- A transparent front for the hinged carrier of a three-pole fuse switch. It covers live fuse holders, keeps them seated and carries a small monitor.
- Datum: floor of the carrier's recess z = 0 (forward positive), centreline x = 0, fuses' middle y = 0.
- Recess: x ±100, y -85 to 77, open at the bottom. The carrier's front around it falls from z = 11 at the top to 3 at the bottom.
- Six holders and voltage taps: at x = -81, 0 and 81, y ±32.25, with their strips' front faces at z = -0.5. The holders' legs, at ±13.25 from each centre, must not close inward.
- Live edges reach x ±97.7; creepage to the front 14 mm.
- Grooves in the carrier: x 97.5 to 100 on both sides, y -65 to 67, down to z = -8.3.
- Catches: recesses in both side walls at y = -58 and 61, faces at z = -17.9, where the walls stand at x ±99.84. The floor opens there into pockets that reach both walls, y -66 to -52 and 50 to 77, down to z = -24.5.
- Monitor screws, 2.9 mm, from behind: (-27, 30) and (27, -32).
- Six leads with 2.8 mm spade ends pass forward, at x = -35.5, 23 and 31 (y = 30) and x = -31, -23 and 35.5 (y = -32).
- 20,000 a year.

It has to be transparent, insulating and flame-retardant, so I mould it in PC V0 with polished faces. The pane is 2.5 mm thick and tilts 2.5°, which follows the carrier's falling front.

The creepage decides the sides. The holders end 2 mm from the pane's edge, so a plain pane would leave only about 7 mm to the front. Skirts 1.9 mm thick drop into the carrier's grooves to z = -8. The way now leads down, under and up again, about 22 mm.

Ribs behind the pane press on the six holders and taps, and short prongs between the holders' legs keep them apart. Four snap legs hold the pane. Below the skirts each is 1.4 mm thick and bends 0.66 mm over 10 mm, about 1.4% strain. Two bosses reach the recess floor, so the monitor's screws clamp solid plastic and do not bow the pane. Six 5.5 mm holes pass the leads.

The model, in CadQuery:

```python
"""Window. The brief's datum lies at x = 0, y = 138, z = 127 here; the axes point the same way."""

from math import cos, radians, sin, tan
import cadquery as cq

HALF = 124.7
HEIGHT = 306
WALL, DRAFT, PLAY = 2.5, 0.5, 0.3
SHUT_OFF = 3
MID, PITCH = 138, 81
POLES = (-PITCH, 0, PITCH)
SIDES = (-1, 1)
LUG_GAP = 62
LUG_T = 2.5
LUGS = [MID + s * (LUG_GAP + LUG_T) / 2 for s in SIDES]
LEG_W = 6
TRAY_Z = 127
WINDOW_X, WINDOW_Y, WINDOW_Z, TILT = 100, (53, 215), 137, 2.5
PANE = cq.Plane((0, WINDOW_Y[1], WINDOW_Z), (1, 0, 0), (0, -sin(radians(TILT)), cos(radians(TILT))))
CLIP_T = 0.5
CLIP_Z = TRAY_Z - 1
HOLDER_X = 13.25
TAB_X = 16.7
TAP_Y = (-11, 12)
SCREEN_X, SCREEN_Y, SCREEN_Z = PITCH + TAB_X + 0.1, (73, 205), 119
WINDOW_LEGS, WINDOW_CATCH = (80, 199), 109
FIXINGS = ((-27, 168), (27, 106))
WIRE_HOLES, WIRE_HOLE = [(x, 168) for x in (-35.5, 23, 31)] + [(x, 106) for x in (-31, -23, 35.5)], 5.5  # one for each tap


def prism(outline, z0, z1, draft=DRAFT):
    """Extrudes an outline from z0 to z1, narrowing by the draft."""
    feature = outline.extrude(abs(z1 - z0), taper=draft)
    if z1 < z0:
        feature = feature.mirror("XY")
    return feature.translate((0, 0, z0))


def pad(x0, x1, y0, y1, z0, z1, draft=DRAFT):
    """A rectangular rib or pocket."""
    outline = cq.Workplane("XY").moveTo((x0 + x1) / 2, (y0 + y1) / 2).rect(abs(x1 - x0), abs(y1 - y0))
    return prism(outline, z0, z1, draft)


def boss(places, d, z0, z1, draft=DRAFT):
    """Round bosses or holes."""
    return prism(cq.Workplane("XY").pushPoints(places).circle(d / 2), z0, z1, draft)


def at_legs(part):
    """Copies a part to both sides at each pair of legs."""
    pair = part.union(part.rotate((0, 0, 0), (0, 0, 1), 180))
    return pair.translate((0, WINDOW_LEGS[0], 0)).union(pair.translate((0, WINDOW_LEGS[1], 0)))


LEG_SIDE = [(LEG_W / 2 + (z - WINDOW_CATCH) * tan(radians(SHUT_OFF)), z) for z in (WINDOW_CATCH - 3, WINDOW_Z)]


def leg_reliefs():
    """The room in front of the window's barbs."""
    half = LEG_SIDE[1][0] + 0.05
    reliefs = at_legs(pad(WINDOW_X - 4, WINDOW_X + 4, -half, half, WINDOW_Z, WINDOW_CATCH, SHUT_OFF))
    return reliefs.cut(pad(0.35 - WINDOW_X, WINDOW_X - 0.35, 0, HEIGHT, WINDOW_CATCH, WINDOW_Z))


def make_window():
    edge = WINDOW_X - PLAY
    window = boss(FIXINGS, 7, WINDOW_Z, TRAY_Z)

    # ribs that keep holders and taps down and the holders' legs apart
    ribs = pad(-TAB_X + 1, TAB_X - 1, -0.9, 0.9, WINDOW_Z, CLIP_Z + CLIP_T)
    ribs = ribs.union(pad(-0.9, 0.9, TAP_Y[0], 0, WINDOW_Z, CLIP_Z + CLIP_T))
    for s in SIDES:
        ribs = ribs.union(pad(s * (HOLDER_X - 2.6), s * (HOLDER_X - 0.4), -0.9, 0.9, WINDOW_Z, CLIP_Z - 4))
    for x in POLES:
        for y in LUGS:
            window = window.union(ribs.translate((x, y, 0)))

    for s in SIDES:
        window = window.union(pad(s * SCREEN_X, s * edge, *SCREEN_Y, WINDOW_Z, SCREEN_Z))

    # snap legs
    leg = (
        cq.Workplane("XZ")
        .polyline([
            (edge - 1.8, WINDOW_Z),
            (edge, WINDOW_Z),
            (edge, WINDOW_CATCH),
            (edge + 0.8, WINDOW_CATCH),
            (edge + 0.8, WINDOW_CATCH - 0.6),
            (edge, WINDOW_CATCH - 3),
            (edge - 1.4, WINDOW_CATCH - 3),
        ])
        .close()
        .extrude(LEG_W, both=True)
    )
    leg_sides = (
        cq.Workplane("YZ")
        .polyline(LEG_SIDE + [(-y, z) for y, z in LEG_SIDE[::-1]])
        .close()
        .extrude(HALF, both=True)
    )
    window = window.union(at_legs(leg.intersect(leg_sides)))

    # trim everything to end 1 mm behind the pane's front face, then add the pane
    window = window.cut(cq.Workplane(PANE).workplane(offset=-1).rect(2 * HALF, 2 * HEIGHT).extrude(20))
    pane = (
        cq.Workplane(PANE)
        .moveTo(0, -(WINDOW_Y[1] + PLAY) / 2)
        .rect(2 * edge, WINDOW_Y[1] - PLAY)
        .extrude(-WALL)
    )
    window = window.union(pane)
    window = window.cut(cq.Workplane("XY").box(2 * HALF, WINDOW_Y[0], WINDOW_Z, centered=(True, False, False)))

    window = window.cut(leg_reliefs())
    window = window.cut(boss(FIXINGS, 3.2, TRAY_Z, WINDOW_Z, 0))
    return window.cut(boss(WIRE_HOLES, WIRE_HOLE, TRAY_Z, WINDOW_Z, 0))


result = make_window()
```
